We need the base for a desktop robot hand. It lies on the desk and keeps the hand upright.

Take the wrist axis as datum, with x and y on the base's top face. A housing stands there, covering x -29 to 43 and y -35 to 35. Its two feet have countersunk holes for M3 screws at x 4, y ±29.5, and the screws reach 7 mm below the top face.

Housing and hand weigh 330 g together. Their centre of gravity can lie 18 mm off the axis in any direction. A push of 1.5 N at the fingertips, 235 mm above the top face, must not tip the hand over. Pupils also lift everything by the hand, so the base then hangs from those two screws, with snatches of three times its weight.

The base may weigh up to 1 kg. It is used indoors and handled daily. 200 a year.

Weight and half-width together resist tipping, so I start from those. Aluminium flat bar of 100 x 15 mm, sawn 210 mm long, weighs 850 g. With the hand that is 11.6 N. The overhang shifts the centre of gravity 330 x 18 / 1,180 = 5 mm, so it tips at 11.6 x 45 / 250 = 2.1 N. The same block in acetal would go over at 1.3 N, and in steel it would weigh 2.5 kg.

Stock bar already has its width and thickness, so only the ends, the top chamfer and the two holes need milling, in one set-up. The M3 threads are 9 mm deep in holes drilled 11 mm. That takes the screws' 7 mm and leaves 4 mm of metal below, so no screw can reach the desk. A snatch puts about 25 N on the two screws, which is little for them. The top edges have a 0.5 mm chamfer and the corners a 1 mm radius, for the hands that carry it. Milling leaves the lower edges sharp, and fingers reach under them, so they are broken by 0.3 mm too, with a file after milling.

The part in CadQuery (millimetres):

```python
"""Slab. The origin is on the wrist axis at the underside; the top face, the brief's datum, is z = 15."""

import cadquery as cq

SLAB_W, SLAB_L, SLAB_T, SLAB_FRONT, SLAB_EDGE, SLAB_CORNER = 100, 210, 15, -98, 0.5, 1
SLAB_LOWER_EDGE = 0.3  # broken with a file after milling
SLAB_THREAD, SLAB_DRILL = 9, 11
FOOT_X = 4
FOOT_SCREW_Y = 29.5
FOOT_SCREWS = [(FOOT_X, s * FOOT_SCREW_Y) for s in (-1, 1)]

slab = (
    cq.Workplane("XY")
    .box(SLAB_W, SLAB_L, SLAB_T, centered=(True, False, False))
    .translate((0, SLAB_FRONT, 0))
    .edges("|Z")
    .fillet(SLAB_CORNER)
    .faces(">Z")
    .edges()
    .chamfer(SLAB_EDGE)
    .faces("<Z")
    .edges()
    .chamfer(SLAB_LOWER_EDGE)
    .faces(">Z")
    .workplane(origin=(0, 0, SLAB_T))
    .pushPoints(FOOT_SCREWS)
    .hole(3, SLAB_THREAD)
    .pushPoints(FOOT_SCREWS)
    .hole(2.5, SLAB_DRILL)
)

result = slab
```
